When a positioner's table reaches full tilt, a limit switch stops the 57.15 mm jack screw. If that fails, this piece must stop it mechanically. It sits on the screw against the end of the screw's eye and travels with it. At the switch point, 88.9 mm remains between that eye and the jack's cover, and the stop should act 6 mm of travel later. The cover's landing face begins 61 mm across, outside its chamfered bore. The stalled jack pushes with 113 kN. Cheeks on either side leave 77.9 mm, and a cloth boot's 16 mm cuff is laced round the piece. It must not slide along the screw. Yearly need: 40.

A plain tube round the screw loads it centrally, which a block on one side would not. Its length follows from the travel: 88.9 − 6 = 82.9 mm.

The 57.35 mm bore slides over the screw. The outside is 70 mm, which leaves about 4 mm to each cheek and a smooth seat for the boot's cuff. At 113 kN the wall sees about 92 MPa at the set screw's hole. The landing ring, from 61 mm out to the 69 mm inside its own chamfer, sees about 141 MPa. C45 takes both without upsetting.

It is turned from tube, so little is bored away. One M6 set screw at half length holds it in place. That screw carries no stopping force, because the sleeve backs against the eye.

CAD program (build123d, mm):

```python
"""Stop sleeve."""

import math
from functools import cache
from build123d import *

LEAD_IN = 1
TILT_Z, TILT_RANGE = 1350, 135
OVERRUN = 6  # of a screw, from its limit switch to its hard stop
JACK_PIVOT = -110
BOSS_TOP = 102
SCREW_D = 57.15
EYE_LONG = 86
STOP_SLEEVE_D = 70
TILT_X, TILT_PIVOT_Y, TILT_PIVOT_Z = 290, 875, 1240
LEVER_R = 535
LEVER_DROP = 23.5


def sin(a):
    return math.sin(math.radians(a))


def cos(a):
    return math.cos(math.radians(a))


def tan(a):
    return math.tan(math.radians(a))


def polar(r, a):
    return r * cos(a), r * sin(a)


X, Y, Z = Vector(1, 0, 0), Vector(0, 1, 0), Vector(0, 0, 1)
DOWN = (Align.CENTER, Align.CENTER, Align.MAX)
CUT = Mode.SUBTRACT
LEVER_PIN = Vector(TILT_X, -LEVER_R * cos(LEVER_DROP), TILT_Z - LEVER_R * sin(LEVER_DROP))
TILT_PIVOT = Vector(TILT_X, TILT_PIVOT_Y, TILT_PIVOT_Z)
TILT_REACH = (LEVER_PIN - TILT_PIVOT).length + JACK_PIVOT  # from the worm wheel to the lever pin
TILT_SPAN = (LEVER_PIN - TILT_PIVOT).length
PIVOT_R, PIVOT_DROP = math.hypot(TILT_PIVOT_Y, TILT_Z - TILT_PIVOT_Z), math.degrees(math.atan((TILT_Z - TILT_PIVOT_Z) / TILT_PIVOT_Y))
TILT_STROKE = TILT_SPAN - math.dist(polar(LEVER_R, 180 + LEVER_DROP + TILT_RANGE), polar(PIVOT_R, -PIVOT_DROP))
STOP_SLEEVE_LONG = round(TILT_REACH - TILT_STROKE - OVERRUN - EYE_LONG - BOSS_TOP, 1)


def outline(*corners):
    """A face through corners (x, y), or (x, y, radius) where they are rounded."""
    ends, edges = [], []
    for before, here, after in zip(corners[-1:] + corners[:-1], corners, corners[1:] + corners[:1]):
        p = Vector(*here[:2])
        if len(here) == 2:
            ends.append((p, p))
            continue
        a, b = (Vector(*before[:2]) - p).normalized(), (Vector(*after[:2]) - p).normalized()
        half = a.get_angle(b) / 2
        ends.append((p + a * here[2] / tan(half), p + b * here[2] / tan(half)))
        edges.append(Edge.make_three_point_arc(ends[-1][0], p + (a + b).normalized() * here[2] * (1 / sin(half) - 1), ends[-1][1]))
    edges += [Edge.make_line(a[1], b[0]) for a, b in zip(ends, ends[1:] + ends[:1]) if (a[1] - b[0]).length > 1e-6]
    return facing_up(edges)


def facing_up(edges):
    face = Face(Wire(edges))
    return face if face.normal_at().Z > 0 else -face


def profile(*corners):
    """A half section through corners (radius, z), to be revolved about z."""
    return Plane.XZ * outline(*corners)


def stepped(outside, inside=(), edge=LEAD_IN):
    """Half section of a turned piece. outside and inside: (diameter, from z, to z), rising; its free edges are chamfered."""
    def side(steps, way):
        points = []
        for k, (d, z0, z1) in enumerate(steps):
            r = d / 2
            for z, other, into in ((z0, k - 1, 1), (z1, k + 1, -1)):
                free = not 0 <= other < len(steps) or way * (d - steps[other][0]) > 3 * edge
                points += [(r - way * edge, z), (r, z + into * edge)][::into] if free and edge and d else [(r, z)]
        return points
    return profile(*side(outside, 1), *side(inside or [(0, outside[0][1], outside[-1][2])], -1)[::-1])


def at(origin, x=X, z=Z):
    return Plane(origin, x_dir=x, z_dir=z).location


SLEEVE_SCREW = at((0, STOP_SLEEVE_D / 2, STOP_SLEEVE_LONG / 2), X, Y)


@cache
def make_stop_sleeve():
    """Stands on the tilt screw against its eye, and lands on the jack's cover at the end of the tilt."""
    with BuildPart() as part:
        revolve(stepped([(STOP_SLEEVE_D, 0, STOP_SLEEVE_LONG)], [(SCREW_D + 0.2, 0, STOP_SLEEVE_LONG)], 0.5), Axis.Z)
        with Locations(SLEEVE_SCREW):
            Cylinder(3, 10, align=DOWN, mode=CUT)
    return part.part


result = make_stop_sleeve()
```
